A stepper motor's rotor has four toothed packs, each 11 mm long, on one shaft. This is the sheet they are built from; the one that ends each pack has no pegs, but four 2 mm holes right through, 10 mm from the axis.

Sizes from the shaft axis:
- Stator bore 30.01 mm, teeth 0.74 mm wide at a 7.2° pitch. Bearing play, run-out and bending can take 0.035 mm of the air gap.
- Shaft: knurl 12.03 mm across, with a keyway 3 mm wide whose floor is 5.2 mm out. Packs are pressed on.
- Ring magnets, 26 mm outside, lie against the packs' ends.

Two packs that share a magnet must stand half a tooth pitch (3.6°) apart. I want no second tool for that. Packs must hold together before they reach the shaft, and are ground outside once on it. The rotor turns at up to 3,000 rpm. Plan for 1.68 million sheets a year.

Stamping 0.5 mm M400-50A suits both the changing field and the volume. The outside is ground to 29.89 mm, a gap of 0.06 mm, which leaves 0.025 mm after play and bending. Fifty grooves, 1.15 mm wide and 0.9 mm deep, leave teeth that match the stator's.

One die makes all packs. A tab in the bore fits the keyway and stands 1.8° off the teeth's symmetry. A pack that is turned over therefore has its teeth 3.6° further on. The tab is 2.98 mm wide and ends 0.15 mm above the keyway's floor, so only its flanks locate. Notches beside it keep its root corners off the knurl.

The bore is 12 mm, tight on the knurl. Four half-sheared pegs, 2 mm across and 0.25 mm high, press into the next sheet with 0.02 mm of grip, so packs leave the die whole. The holes in the end sheet take the last pegs, which stop 0.25 mm below its face, so the pack ends flat. Two 2 mm holes guide the strip.

The part in CadQuery (millimetres):

```python
"""Rotor lamination."""

import cadquery as cq

BORE = 30.01
SHEET = 0.5
ROTOR_TEETH = 50
TOOTH_ANGLE = 360 / ROTOR_TEETH
GROOVE_W = 1.15
AIR_GAP = 0.06  # the outer rings' play when hot takes 0.021 of it, run-out 0.008, and the rated side load 0.006
ROTOR_D = BORE - 2 * AIR_GAP
ROTOR_BORE, ROTOR_GROOVE_H = 12, 0.9
PILOT_HOLE, INTERLOCK_CIRCLE = 2, 10  # two holes guide the strip through the die
INTERLOCKS, INTERLOCK_D, INTERLOCK_H, INTERLOCK_GRIP = 4, 2, 0.25, 0.02  # half-sheared pegs lock the sheets into packs in the die
TAB_W, TAB_TIP, TAB_NOTCH = 2.98, 5.35, 0.6  # a sheet's tab in the keyway, and the notch on each side of it
TAB_TURN = TOOTH_ANGLE / 4  # from the tab to a groove: the teeth of a pack that is turned over stand half a pitch on


def rotor_sheet():
    """Teeth, bore and pilot holes, with the tab at +y."""
    grooves = (
        cq.Workplane("XY")
        .polarArray(ROTOR_D / 2, 90 + TAB_TURN, 360, ROTOR_TEETH)
        .slot2D(2 * ROTOR_GROOVE_H, GROOVE_W)
        .extrude(SHEET)
    )
    tab = (
        cq.Workplane("XY")
        .center(0, TAB_TIP + ROTOR_BORE / 8)
        .rect(TAB_W, ROTOR_BORE / 4)
        .extrude(SHEET)
    )
    notch_x = (TAB_W + TAB_NOTCH) / 2
    notches = (
        cq.Workplane("XY")
        .pushPoints([(-notch_x, TAB_TIP), (notch_x, TAB_TIP)])
        .slot2D(2 * (ROTOR_BORE / 2 + TAB_NOTCH / 2 - TAB_TIP), TAB_NOTCH, 90)
        .extrude(SHEET)
    )
    pilot_holes = (
        cq.Workplane("XY")
        .pushPoints([(-INTERLOCK_CIRCLE, 0), (INTERLOCK_CIRCLE, 0)])
        .circle(PILOT_HOLE / 2)
        .extrude(SHEET)
    )
    return (
        cq.Workplane("XY")
        .circle(ROTOR_D / 2)
        .circle(ROTOR_BORE / 2)
        .extrude(SHEET)
        .cut(grooves)
        .union(tab)
        .cut(notches)
        .cut(pilot_holes)
    )


def interlocks(diameter, z):
    return (
        cq.Workplane("XY", origin=(0, 0, z))
        .polarArray(INTERLOCK_CIRCLE, 180 / INTERLOCKS, 360, INTERLOCKS)
        .circle(diameter / 2)
        .extrude(INTERLOCK_H)
    )


lamination = (
    rotor_sheet()
    .cut(interlocks(INTERLOCK_D, 0))
    .union(interlocks(INTERLOCK_D + INTERLOCK_GRIP, SHEET))
)

result = lamination
```
